Weld current leaves a transformer through this bar, and cooling water enters the transformer through it.

Datum: the gun's fulcrum axis; x to the rear, z up, y from the middle.

- Transformer pad: upright face at x 232, z −30 to 36, 56 mm wide. M10 threads at z −14, y ±13; an 8 mm water hole at z 20, y 0, to be sealed by a 10 × 2 O-ring.
- Flexible shunt: its foot, 50 × 50 mm, lies on a plane through x 200, z 45 that leans 25° to the rear. Measured up the plane from there, it covers −8 to 42 mm; two M8 bolts sit at 30 mm, y ±13.
- Water elbow: G1/4, from the near side at x 205, z 20.
- The frame's top plate begins at x 224, from z 49 to 64.
- 20 kA at 12 % duty.
- 300 a year.

Current has to turn from an upright pad to a leaning shunt, with water close by. Copper does both, and the bar is milled from a block 50 mm wide, as wide as the shunt.

The lower part is a solid block 40 mm deep. It holds the G1/4 port and an 8 mm drilling from there into the pad, with a 14.5 mm recess for the O-ring. Two M10 screws pass through it with sunk heads.

Above it a tongue leans back by 25°. It is 12 mm thick, which leaves about 2 mm to the top plate's edge and gives the M8 bolts 10 mm of thread. Its 600 mm² carry the heating equivalent of 20 kA × √0.12 = 6.9 kA, or 11.5 A/mm². That is high, but the tongue is short and stands on the cooled block. A 9.5 mm radius eases its root.

The part in CadQuery (millimetres):

```python
"""Upper bus bar. It is drawn lying down about the fulcrum axis: X is the gun's x, Y its z, and Z points to the near side, which is -y."""

from math import cos, radians, sin, tan
import cadquery as cq

HOSE_PORT = (205, 20)
RING_DEPTH = 1.6
G14 = (13.16, 11.8)  # thread diameter, the drill's diameter
SHUNT_W = 50
FOOT_HOLE = 12
BUS_SCREW_Y = 13
TONGUE_AT, TONGUE_LEAN, TONGUE_T, TONGUE_TOP = (200, 45), 25, 12, 42
PAD_X = 232
WATER_WAY_D = 8
UPPER_BUS_BOTTOM, UPPER_BUS_SCREW_Z = -30, -14


def polar(r, angle, about=(0, 0)):
    return about[0] + r * cos(radians(angle)), about[1] + r * sin(radians(angle))


def tongue(along, behind=0):
    """A point (x, z) measured from the leaning face that the upper shunt is bolted to."""
    return polar(behind, -TONGUE_LEAN, polar(along, 90 - TONGUE_LEAN, TONGUE_AT))


CLEAR = 11  # M10
COUNTERBORE = (17.5, 11)  # M10: diameter, depth
DRILL_POINT = 140

UPPER_BUS_X = tongue(-20)[0]
UPPER_BUS_OUTLINE = [
    (UPPER_BUS_X, UPPER_BUS_BOTTOM), (PAD_X, UPPER_BUS_BOTTOM), (PAD_X, tongue(0, TONGUE_T)[1]), tongue(0, TONGUE_T),
    tongue(TONGUE_TOP, TONGUE_T), tongue(TONGUE_TOP), tongue(-20),
]

bar = (
    cq.Workplane("XY")
    .polyline(UPPER_BUS_OUTLINE).close()
    .extrude(SHUNT_W / 2, both=True)
    .edges("|Z").edges(cq.selectors.NearestToPointSelector((*tongue(0, TONGUE_T), 0)))
    .fillet(9.5)
)

# the two screws to the transformer pad
screws = (
    bar.copyWorkplane(cq.Workplane("ZY", origin=(UPPER_BUS_X, UPPER_BUS_SCREW_Z, 0)))
    .pushPoints([(s * BUS_SCREW_Y, 0) for s in (-1, 1)])
    .cboreHole(CLEAR, *COUNTERBORE)
)

# the hose port, with its thread and drill point
thread_r, core_r = G14[0] / 2, G14[1] / 2
run = SHUNT_W / 2 + 4
port = (
    cq.Workplane("XZ", origin=(*HOSE_PORT, SHUNT_W / 2))
    .polyline([
        (0, 0), (-thread_r, 0), (-thread_r, -10), (-core_r, -10), (-core_r, -run),
        (0, -run - core_r / tan(radians(DRILL_POINT / 2))),
    ])
    .close()
    .revolve(360, (0, 0), (0, 1))
)
bar = screws.cut(port)

# the water way from the port into the pad
water_plane = cq.Plane(origin=(PAD_X, HOSE_PORT[1], 0), xDir=(0, 0, 1), normal=(1, 0, 0))
bar = (
    bar.copyWorkplane(cq.Workplane(water_plane))
    .pushPoints([(0, 0)])
    .cboreHole(WATER_WAY_D, 14.5, RING_DEPTH, PAD_X - HOSE_PORT[0])
)

# the M8 threads for the upper shunt, square to the leaning face
tongue_plane = cq.Plane(
    origin=(*tongue(TONGUE_TOP - FOOT_HOLE), 0), xDir=(0, 0, 1), normal=(*polar(-1, -TONGUE_LEAN), 0)
)
result = (
    bar.copyWorkplane(cq.Workplane(tongue_plane))
    .pushPoints([(s * BUS_SCREW_Y, 0) for s in (-1, 1)])
    .hole(8)
)
```
